- Joins a mower's trailing caster wheel to its swivel bearings, and falls 5 mm when the wheel leaves the ground.
- Datum: the swivel axis at lawn level; mm.
- Bearings: two 608 with 8 mm bores, between heights 102.5 and 129; the stem must slide in them. The room above ends at 143.5.
- A 1 mm shim takes the thrust under the lower bearing.
- A ring magnet, 8.1 bore and 3 thick, rides above the upper stop, held by a push-on clip.
- Wheel: axle 42 high and 36 behind the axis; 84 across, 44 wide, 47 over its shims. A push-on clip holds it on the axle's free end.
- Worst load: 143 N up at the wheel.
- Always wet; never painted, because it slides. 100,000 a year.

A one-sided arm lets a single rod be swivel pin, fork and axle. It is 5/16 inch stainless rod, 7.94 mm, which slides in an 8 mm bore as drawn, with no grinding. Three square bends of 12 mm radius make the shape.

The arm stands 40 mm to the side. The last bend then begins 28 mm out, clear of the cross pin at 25 mm that keeps the wheel off the bend. The cross bar at height 84 passes 9 mm from the tread.

At the outer bend, 143 N gives 143 × 40 / 49 = 117 MPa in bending and 143 × 36 / 98 = 52.5 MPa in twist, together about 148 MPa. Annealed 304 yields at about 205 MPa.

Two more 3 mm cross holes, at heights 100 and 135.5, take the pins that carry the thrust and end the drop. The holes lie on the neutral axis, where they weaken the rod least.

The part in build123d (millimetres):

```python
"""Caster stem."""

import math
from build123d import *

TRAIL = 36
CASTER_R = 42
CASTER_W = 44
CASTER_DROP = 5  # the caster falls so far when the tail is lifted
STEP_Z = 101
STEM_D, STEM_R, STEM_PIN, STEM_PIN_Z, AXLE_PIN_X = 7.94, 12, 3, STEP_Z - 1, CASTER_W / 2 + 3  # 5/16 inch rod slides in the 8 mm bore of a 608 bearing
SWIVEL_SEATS = (1.5, 21)
SWIVEL_W = 7
DOME_Z = 143.5
DROP_PIN_Z = STEP_Z + SWIVEL_SEATS[1] + SWIVEL_W + CASTER_DROP + STEM_PIN / 2
STEM = [(0, 0, DOME_Z - 1), (0, 0, 84), (40, 0, 84), (40, -TRAIL, CASTER_R), (-27, -TRAIL, CASTER_R)]


def cut(*solids):
    add(list(solids), mode=Mode.SUBTRACT)


def slope(degrees):
    return math.tan(math.radians(degrees))


def shrunk(points, by, closed=True):
    """A polygon with each side moved to its left."""
    out = []
    for k, p in enumerate(points):
        ways = [Vector(*points[(i + 1) % len(points)][:2]) - Vector(*points[i][:2]) for i in (k - 1, k) if closed or 0 <= i < len(points) - 1]
        a, b = (Vector(-w.Y, w.X).normalized() for w in (ways[0], ways[-1]))
        step = (a + b) * (by / (1 + a.dot(b)))
        out.append((p[0] + step.X, p[1] + step.Y, *p[2:]))
    return out


def outline(points, r=0, inset=0, z=0):
    """A polygon with round corners (one radius, or one for each), moved inward by inset."""
    radii = list(r) if isinstance(r, (list, tuple)) else [r] * len(points)
    if sum(a[0] * b[1] - a[1] * b[0] for a, b in zip(points, [*points[1:], points[0]])) < 0:
        points, radii = points[::-1], radii[::-1]
    corners, edges, ends = [Vector(x, y, z) for x, y in shrunk(points, inset)], [], []
    for k, p in enumerate(corners):
        a, b = (p - corners[k - 1]).normalized(), (corners[(k + 1) % len(corners)] - p).normalized()
        radius = radii[k] and max(radii[k] - math.copysign(1, a.cross(b).Z) * inset, 0.3)
        reach = radius * slope(a.get_angle(b) / 2)
        ends.append((p - a * reach, a, p + b * reach))
    for k, (start, way, end) in enumerate(ends):
        edges.append(Edge.make_line(ends[k - 1][2], start))
        if (end - start).length > 1e-6:
            edges.append(Edge.make_tangent_arc(start, way, end))
    return Wire(edges)


def turned(points, r=0, at=(0, 0), angle=360):
    """An outline (radius, z) revolved about z."""
    return Pos(*at) * Solid.revolve(Plane.XZ * Face(outline(points, r)), angle, Axis.Z)


def post(at, d, z0, z1, draft=0, on=Plane.XY):
    """A boss or pin of diameter d at z0, narrowing toward z1 by its draft."""
    return on.location * turned([(0, z0), (d / 2, z0), (d / 2 - abs(z1 - z0) * slope(draft), z1), (0, z1)], at=at)


with BuildPart() as stem:
    with BuildLine():
        FilletPolyline(*STEM, radius=STEM_R)
    with BuildSketch(Plane.XY.offset(STEM[0][2])):
        Circle(STEM_D / 2)
    sweep()
    # for the pins that carry the lower bearing, end the drop and keep the wheel off the bend; they lie on the neutral axis
    cut(*(post((0, z), STEM_PIN, -5, 5, on=Plane.YZ) for z in (STEM_PIN_Z, DROP_PIN_Z)), post((AXLE_PIN_X, CASTER_R), STEM_PIN, TRAIL - 5, TRAIL + 5, on=Plane.XZ))

result = stem.part
```
